We want a hanging point ahead of the bow for a light sample bag or line, 0.1 kg in water at most. It must sit at least 150 mm below the boom and stay clear of the floor, which is 305 mm below the boom's axis.

The boom is three level rods: 8 mm in the middle and 6 mm at 23 mm either side, all at one height. Take the middle rod's axis as the datum. The rods pass through the part and must not slip in it. Behind it a 12 mm thick brace, 44 mm wide, runs back to the deck. The brace's front edge has two M4 threads, 14 mm either side of centre and 64 mm below the datum. The front arms reach 51 mm farther ahead than the part and the middle rod's end 20 mm, but both lie higher. Low down the part leads the vehicle, so it meets low walls and stones first at times. Two a year, fresh water.

A knock matters more here than 1 N of payload, so I rout the hook from 12 mm acetal plate, which gives and springs back.

The plate is 214 mm tall and ends 202 mm below the rods, about 100 mm above the floor. A closed slot, 24 × 112 mm, forms the eye. Its lower edge lies 188 mm below the rods, and the bar under it is 14 mm high.

The head is 60 mm wide, which leaves nearly 4 mm outside the outer rods' holes. Three M4 set screws from the top lock the rods. Below the head the plate narrows to 48 mm.

Two 4.5 mm holes bolt it to the brace, so a push on the eye does not have to be carried by the rods alone. The legs beside the slot are 12 × 12 mm. At the slot's top they reach 40 MPa when about 190 N pushes the lower bar aft: 576 mm³ × 40 / 119 mm.

The part in build123d (millimetres):

```python
"""Bow hook."""

from build123d import *

CLEAR = {2.5: 2.9, 3: 3.4, 4: 4.5, 5: 5.5}  # ISO 273 medium holes
LEAD_IN = 0.5
DECK_Z, DECK_T = 230, 5
DECK_TOP = DECK_Z + DECK_T
BOOM_Z = DECK_TOP + 70
BOOM_Y = 23
BOOM_D = 8
STAY_D = 6
HOOK_T = 12
HOOK_Z0 = BOOM_Z - 202
HOOK_Z1 = BOOM_Z + 12
HOOK_HEAD_W = 60
HOOK_HEAD_H = 24
HOOK_W = 48
HOOK_NECK_H = 44
HOOK_SLOT_W, HOOK_SLOT_Z = 24, (HOOK_Z0 + 14, DECK_Z - 1)
BRACE_T = 12
BRACE_SCREW_Y = 14
DOWN = (Align.CENTER, Align.CENTER, Align.MAX)
SIDES = (1, -1)


def facing(origin, normal):
    """A place on a face, with z out of the metal."""
    return Plane(origin, z_dir=normal).location


def bore(d, depth):
    Cylinder(d / 2, depth, align=DOWN, mode=Mode.SUBTRACT)


def led_in(d, depth, lead=LEAD_IN):
    """A bore with a chamfered mouth."""
    bore(d, depth)
    Cone(d / 2, d / 2 + lead, lead, align=DOWN, mode=Mode.SUBTRACT)


HOOK_SCREWS = [(s * BRACE_SCREW_Y, DECK_TOP + BRACE_T / 2 - BOOM_Z) for s in SIDES]
BOOM_RODS = ((BOOM_Y, STAY_D), (0, BOOM_D), (-BOOM_Y, STAY_D))
ROD_PLAY = 0.2


def rod_holes(top, thickness, clamped, mouth):
    """Holes for the three rods, at y = 0 in a plate that stands on z = 0; the rods go in at z = mouth."""
    for x, d in BOOM_RODS:
        with Locations(facing((x, 0, mouth), (0, 0, 1 if mouth else -1))):
            led_in(d + ROD_PLAY, thickness)
        if clamped:
            with Locations(facing((x, top, thickness / 2), (0, 1, 0))):
                bore(4, top)


top = HOOK_Z1 - BOOM_Z
half = [(HOOK_W / 2, HOOK_Z0 - BOOM_Z), (HOOK_W / 2, top - HOOK_NECK_H), (HOOK_HEAD_W / 2, top - HOOK_HEAD_H), (HOOK_HEAD_W / 2, top)]
with BuildPart() as hook:
    with BuildSketch() as face:
        Polygon(*half, *((-x, y) for x, y in reversed(half)), align=None)
        fillet([v for v in face.vertices() if v.Y < top - 1], 20)
        fillet(face.vertices().group_by(Axis.Y)[-1], 2)
        with Locations((0, sum(HOOK_SLOT_Z) / 2 - BOOM_Z)):
            RectangleRounded(HOOK_SLOT_W, HOOK_SLOT_Z[1] - HOOK_SLOT_Z[0], 10, mode=Mode.SUBTRACT)
        with Locations(*HOOK_SCREWS):
            Circle(CLEAR[4] / 2, mode=Mode.SUBTRACT)
    extrude(amount=HOOK_T)
    rod_holes(top, HOOK_T, True, HOOK_T)

result = hook.part
```
